One finger unlocks each folding arm of our drone by pressing down a cross bar on top of the hinge. Design that bar.

Datum is the hinge's pivot axis, at the centre plane. Latched, the bar lies 15 mm above it; pressed, 10 mm. It runs through upright slots, 5.0 mm wide, in two fixed ears that stand from 10.5 to 13.5 mm either side of centre. Outside them, from 14 to 16 mm, are the arm's two aluminium cheeks, whose notches it must fill on both sides at once. Their notches suit a 5 mm bar.

A spring, 4.4 mm outside, pushes up at the centre with 5 to 9 N; its top is 13 mm above the pivot when latched. A 2.5 x 22 mm dowel fixed in the bar runs down inside the spring into a guide hole. The hanging arm loads the bar with 67 N. It must not tip or jam in dust. 240 a year.

Strength isn't the issue: 67 N shared by two cheeks, 3 mm from the ears, bends a 4.95 mm bar to less than 10 MPa. Wear and tipping are, so it is pre-hardened 42CrMo4, ground at the ends and nickel plated.

The bar is 32 mm long and so ends flush with the cheeks' outer faces. Its middle is thicker, 7 mm over 20.8 mm. The shoulders run between the ears with 0.1 mm on each side and keep the bar central, and the finger gets a broader surface.

Underneath, a flat lies 2 mm below the axis and is 6 mm long, so the whole end of the 4.4 mm spring has a level seat. The dowel is pressed into a 2.48 mm cross hole through the flat and keeps the bar level as it moves.

The bar is turned with its steps, then flatted and reamed in a V-block.

The model, in CadQuery:

```python
"""Latch bar, lying along y with z up. The origin is the middle of its own axis, 15 mm above the pivot when latched."""

import cadquery as cq

EDGE = 0.3
FORK_EARS = 21
PIN_D, PIN_PLAY = 5, 0.05  # width of the ears' slots, and the bar's clearance in them
LATCH_FLAT = (2, 6)
BARREL_D, BARREL_FLOAT = 7, 0.2  # the bar's bright middle, whose shoulders run between the ears
GUIDE_SEAT = 2.48
CHEEK_T = 2
CLAMP_H = 14
LATCH_L, BARREL_L = 2 * (CLAMP_H + CHEEK_T), FORK_EARS - BARREL_FLOAT

bar = cq.Workplane("XZ").cylinder(LATCH_L, (PIN_D - PIN_PLAY) / 2).faces("<Y or >Y").chamfer(EDGE)
barrel = cq.Workplane("XZ").cylinder(BARREL_L, BARREL_D / 2).faces("<Y or >Y").chamfer(EDGE)

# the spring's seat
seat = (
    cq.Workplane("XY", origin=(0, 0, -LATCH_FLAT[0]))
    .rect(2 * PIN_D, LATCH_FLAT[1])
    .extrude(-PIN_D)
)
guide = cq.Workplane("XY").cylinder(2 * BARREL_D, GUIDE_SEAT / 2)

result = bar.union(barrel).cut(seat).cut(guide)
```
